The drone stands on two 10 mm tubes, open at both ends. We want something on each end that meets the ground first, keeps dirt out and doesn't slip on smooth floors.

Further in, metal rings on the same tube reach 7 mm from its axis. They mustn't touch down first, but they may help once the tube bends under the drone's weight. A hard landing brings up to 27 N to each tube end. Customers replace these pieces themselves, without tools or glue. They'll see sun, rain and temperatures from -10 to 50 °C. Figure on 8,000 a year.

A rubber cap covers all three wishes. EPDM stands sun, rain and cold, and a pressed moulding suits so simple a round shape.

The bore is 9.5 mm for a 10 mm tube. The rubber stretches by 5% and holds by its own squeeze, so the cap goes on and comes off by hand. It covers 7 mm of tube, and a 2 mm end wall shuts out dirt.

The rim that stands on the ground is 15 mm across and 5 mm long. Its radius of 7.5 mm puts the rubber down 0.5 mm before the metal rings. Under load the rubber and tube give by that much, and the rings then help.

Behind the rim the cap steps down to a 13 mm collar, which adds grip on the tube with less rubber. The rim's edges are rounded by 1 mm, and the mould parts round its middle.

The model, in build123d:

```python
"""Skid damper. The skid's end stands on z = 0."""

from build123d import *

DAMPER_D, DAMPER_L, DAMPER_RIM_L, DAMPER_COLLAR_D, DAMPER_END, DAMPER_BORE = 15, 9, 5, 13, 2, 9.5

with BuildPart() as damper:
    with BuildSketch(Plane.XZ) as section:
        Polygon((0, -DAMPER_END), (DAMPER_D / 2, -DAMPER_END), (DAMPER_D / 2, DAMPER_RIM_L - DAMPER_END), (DAMPER_COLLAR_D / 2, DAMPER_RIM_L - DAMPER_END + 1),
                (DAMPER_COLLAR_D / 2, DAMPER_L - DAMPER_END), (DAMPER_BORE / 2, DAMPER_L - DAMPER_END), (DAMPER_BORE / 2, 0), (0, 0), align=None)
        fillet(section.vertices().filter_by(lambda v: v.X > DAMPER_D / 2 - 0.01), 1)
        fillet(section.vertices().group_by(Axis.Y)[-1], 0.5)
    revolve()

result = damper.part
```
